Below an exoskeleton's thigh, this hub turns the drive's push into knee torque and holds the shin, a 22 × 10 mm bar that must be set 20 mm longer or shorter in steps of 10. From the knee axis (15 mm axle, housings 17 mm apart), the bar's top is 103 mm down in the middle setting and its 6 mm holes run from 110 to 190 at 10 mm pitch; a cuff bracket needs M5 threads at 50 and 74. The drive is anchored 382 mm up and 37 back, is 350.5 to 416.3 mm long, has a 12 mm round rod, flattened to a 6 mm thick eye from 17 mm before its 6 mm pin to its end 6 mm beyond, which is chamfered by 2 mm, and gives 2 kN; the knee bends from 0 to 120 degrees against the thigh's 8 mm pin, which stands 26 mm beyond the axis on the thigh's line. Yearly need: 80.

66 mm of stroke over 120° asks for a 38 mm crank, which gives up to 76 N m at mid-bend. The hub is milled from 7075-T6, 16 mm thick.

The bar lies in a channel of the 28 mm wide stem, 22.6 mm wide over a 3 mm web. It starts at 82 mm, 1 mm clear of the bar in its shortest setting. As an open channel the stem has 1,200 mm³ against bending, so 76 N m gives 63 MPa.

Two screws at 130 and 170 mm share the moment with 76 / 0.040 = 1.9 kN each. The lower hole is round and sets the length. The upper one is a slot, 7 mm along the shin and 6.02 across, so it bears the moment but forgives errors in hole pitch.

The disc is cut flat where the drive's rod passes. The eye's 6.4 mm slot has an arc for its floor, which spares the stem. An arc slot makes both knee stops.

CAD program (FreeCAD, mm):

```python
"""Knee hub. The knee axis is z, with z = 0 at mid-thickness; x runs down the shin and y backward."""

import FreeCAD as App
import Part
from FreeCAD import Vector
from math import cos, degrees, radians, sin, tan

RANGE = {"knee": (0, 120)}
LEAD = 0.4  # lead-in of bores and shaft ends
DOWEL, DOWEL_PRESS = 6, 0.02  # hardened stop pins and crank pins, ISO 8734 m6, and how much smaller their holes are reamed
DOWEL_HOLE = DOWEL - DOWEL_PRESS
SLIP = 0.02
HUB_T = 16
LEG = {"stop": 26, "pin": 8, "seat": 15}  # the knee's, bearing 6001
KNEE_R = 38
STEM_W, STEM_L, CHANNEL_START, CHANNEL_WEB = 28, 180, 82, 3
TAB_SCREWS, STRUT_SCREWS, STRUT_BOLT = (50, 74), (130, 170), 6  # fitted shoulder screws hold the strut
STRUT_SLOT_L, STRUT_SLOT_W = 7, STRUT_BOLT + SLIP  # the lower screw sets the strut's length; the upper one stands in a slot of the hub, and keeps it in line
STRUT_W = 22
KNEE_DRIVE = {"crank": 38, "angle": 27}
KNEE_FORK_D, KNEE_FORK_AT = 80, (27, 49.2)  # this fork's floor is an arc, which spares the stem
FORK_SLOT = 6.4


def polar(r, angle):
    return Vector(r * cos(radians(angle)), r * sin(radians(angle)), 0)


def outline(*corners):
    """A closed outline through corners (x, y) or (x, y, radius)."""
    points = [Vector(c[0], c[1], 0) for c in corners]
    bends = []
    for i, corner in enumerate(corners):
        p = points[i]
        if len(corner) < 3:
            bends.append((p,))
            continue
        r = corner[2]
        u = (points[i - 1] - p).normalize()
        v = (points[(i + 1) % len(points)] - p).normalize()
        half = u.getAngle(v) / 2
        middle = p + (u + v).normalize() * (r / sin(half) - r)
        bends.append((p + u * (r / tan(half)), middle, p + v * (r / tan(half))))
    edges = []
    for i, bend in enumerate(bends):
        edges.append(Part.LineSegment(bends[i - 1][-1], bend[0]).toShape())
        if len(bend) == 3:
            edges.append(Part.Arc(*bend).toShape())
    return Part.Face(Part.Wire(edges))


def arc_slot(radius, start, end, width):
    r, middle = width / 2, (start + end) / 2
    inner, outer = radius - r, radius + r
    arcs = [
        Part.Arc(polar(outer, start), polar(outer, middle), polar(outer, end)),
        Part.Arc(polar(outer, end), polar(radius, end) + polar(r, end + 90), polar(inner, end)),
        Part.Arc(polar(inner, end), polar(inner, middle), polar(inner, start)),
        Part.Arc(polar(inner, start), polar(radius, start) + polar(r, start - 90), polar(outer, start)),
    ]
    return Part.Face(Part.Wire([a.toShape() for a in arcs]))


def stop_slot(radius, start, end, pin):
    """Clears a stop pin by 0.2 on each side, and meets it at these two angles."""
    spare = degrees(0.17 / radius)
    return arc_slot(radius, start + spare, end - spare, pin + 0.4)


def straight_slot(x, length, width):
    """A slot along x, centred on (x, 0), of this overall length."""
    r, c = width / 2, (length - width) / 2
    a, b = Vector(x - c, -r, 0), Vector(x + c, -r, 0)
    d, e = Vector(x + c, r, 0), Vector(x - c, r, 0)
    curves = [
        Part.LineSegment(a, b),
        Part.Arc(b, Vector(x + c + r, 0, 0), d),
        Part.LineSegment(d, e),
        Part.Arc(e, Vector(x - c - r, 0, 0), a),
    ]
    return Part.Face(Part.Wire([curve.toShape() for curve in curves]))


def prism(face, z, height):
    return face.translated(Vector(0, 0, z)).extrude(Vector(0, 0, height))


def near(shape, x, y):
    """The upright edge at (x, y)."""
    return [e for e in shape.Edges if e.CenterOfMass.distanceToPoint(Vector(x, y, 0)) < 0.01]


def bore(x, y, d, lead=0, far=0):
    """A round hole through the hub; lead and far chamfer its two mouths."""
    r = d / 2
    hole = Part.makeCylinder(r, HUB_T, Vector(x, y, -HUB_T / 2))
    if lead:
        hole = hole.fuse(Part.makeCone(r, r + lead, lead, Vector(x, y, HUB_T / 2 - lead)))
    if far:
        hole = hole.fuse(Part.makeCone(r + far, r, far, Vector(x, y, -HUB_T / 2)))
    return hole


pin, w, radius, flat = polar(KNEE_DRIVE["crank"], KNEE_DRIVE["angle"]), STEM_W / 2, KNEE_R - 2, 11.5
bottom = -HUB_T / 2

hub = Part.makeCylinder(radius, HUB_T, Vector(0, 0, bottom))
hub = hub.cut(Part.makeBox(2 * radius, radius, HUB_T, Vector(-radius, flat, bottom)))  # the push rod passes here
stem = outline((0, -w), (STEM_L, -w, 2), (STEM_L, w, 2), (pin.x + 16, w, 8), (pin.x + 5.5, pin.y + 8, 7),
               (pin.x - 6, pin.y + 8, 6), (pin.x - 13, flat, 4.5), (0, flat))
hub = hub.fuse(prism(stem, bottom, HUB_T)).removeSplitter()
hub = hub.makeFillet(8, near(hub, (radius**2 - w**2) ** 0.5, -w))
hub = hub.makeFillet(4, near(hub, -(radius**2 - flat**2) ** 0.5, flat))
hub = hub.cut(prism(stop_slot(LEG["stop"], -RANGE["knee"][1], 0, LEG["pin"]), bottom, HUB_T))

channel = outline((CHANNEL_START, -STRUT_W / 2 - 0.3, 5.5), (STEM_L + 5, -STRUT_W / 2 - 0.3),
                  (STEM_L + 5, STRUT_W / 2 + 0.3), (CHANNEL_START, STRUT_W / 2 + 0.3, 5.5))
hub = hub.cut(prism(channel, CHANNEL_WEB - HUB_T / 2, HUB_T))
hub = hub.cut(Part.makeCylinder(KNEE_FORK_D / 2, FORK_SLOT, Vector(*KNEE_FORK_AT, -FORK_SLOT / 2)))

hub = hub.cut(bore(0, 0, LEG["seat"], 0.3, 0.3))
hub = hub.cut(bore(pin.x, pin.y, DOWEL_HOLE, LEAD))
for u in TAB_SCREWS:
    hub = hub.cut(bore(u, 0, 5))
hub = hub.cut(bore(STRUT_SCREWS[1], 0, STRUT_BOLT))
hub = hub.cut(prism(straight_slot(STRUT_SCREWS[0], STRUT_SLOT_L, STRUT_SLOT_W), bottom, HUB_T))

result = hub.removeSplitter()
Part.show(result)
```
